- Holds one end of the pin through which a hydraulic cylinder lifts the second section of a rock-breaking arm. A separate lug beyond the rod eye holds the other end and locks the pin.
- Datum: the section's root joint at (0, 0), x along the section.
- The pin is 100 mm, at (675, −420).
- The section's underside is a flat 20 mm plate at y = −200, from x = 350 outwards. Inside, 12 mm cross walls of S355 stand on it, from x = 410 and from x = 1245.
- Across the section, the 110 mm rod eye is centred 139 mm from the middle plane and needs 6 mm free beside it. From there to the middle plane is free, but with the rod in, the cylinder's 212 mm gland comes to 160 mm from the pin's axis.
- Folded, the first section sweeps to 410 mm from the root joint.
- The cylinder pushes with 585 kN, half of it here. Its direction turns from along +x to 98°, into the underside.
- Welded forks may be 3 mm out. Twelve a year.

Pushed along the section, 293 kN acts 220 mm below the plate and tips the lug with 64 kN·m. Pushed into the underside, the lug would bend the 20 mm plate inwards. A long foot answers both. It runs from x = 400 to x = 1270, most of it ahead of the pin, and ends over the two cross walls, 835 mm apart. Tipping loads each wall with 64 / 0.835 = 77 kN. The push into the underside is harder: it puts 211 kN on the wall nearer the root joint. Spread to 80 mm through the plate, that is 211,000 / (80 × 12) = 220 MPa, and S355 yields at 355 MPa. At x = 400 its toe is 447 mm from the root joint, clear of the 410 mm sweep.

A 40 mm S355 plate gives 293,000 / (100 × 40) = 73 MPa in the bore. The head has a 150 mm radius, so 100 mm of steel surrounds the hole and 10 mm stays free to the gland. Straight edges run from the head to both ends of the foot, with no inner corner to start a crack.

It is cut from plate, and the hole is bored through all the lugs after welding so that the pin finds them in line. The pin locks elsewhere, so this lug has no thread.

CAD program (FreeCAD, mm):

```python
"""Mid rod inner lug. x and y are measured from the section's root joint, z from the lug's own face;
in place it stands from 38 to 78 mm off the section's middle plane."""

import math
import FreeCAD as App
import Part
from FreeCAD import Vector

MID_ROD = (675, -420)
RAM_PIN = 100
LUG = 40
JIB_BOTTOM = -200
LUG_R = 150


def polar(r, angle, about):
    return Vector(about[0] + r * math.cos(math.radians(angle)), about[1] + r * math.sin(math.radians(angle)), 0)


def heading(a, b):
    return math.degrees(math.atan2(b[1] - a[1], b[0] - a[0]))


def seat(at, d, thick):
    """A bore that is line-bored through the weldment, then honed to H7."""
    return Part.makeCylinder(d / 2, thick, Vector(*at, 0))


right = (1270, JIB_BOTTOM)
left = (400, JIB_BOTTOM)

# The sides run tangent to the round end about the pin
left_way = heading(left, MID_ROD) - math.degrees(math.asin(LUG_R / math.dist(left, MID_ROD)))
right_way = heading(MID_ROD, right) + math.degrees(math.asin(LUG_R / math.dist(MID_ROD, right)))
arc_start = polar(LUG_R, left_way - 90, MID_ROD)
arc_middle = polar(LUG_R, (left_way + right_way) / 2 - 90, MID_ROD)
arc_end = polar(LUG_R, right_way - 90, MID_ROD)

outline = Part.Wire([
    Part.LineSegment(Vector(*right, 0), Vector(*left, 0)).toShape(),
    Part.LineSegment(Vector(*left, 0), arc_start).toShape(),
    Part.Arc(arc_start, arc_middle, arc_end).toShape(),
    Part.LineSegment(arc_end, Vector(*right, 0)).toShape(),
])
face = Part.Face(outline)
thick = LUG

piece = face.extrude(Vector(0, 0, thick))
piece = piece.cut(seat(MID_ROD, RAM_PIN, thick))

result = piece
Part.show(result)
```
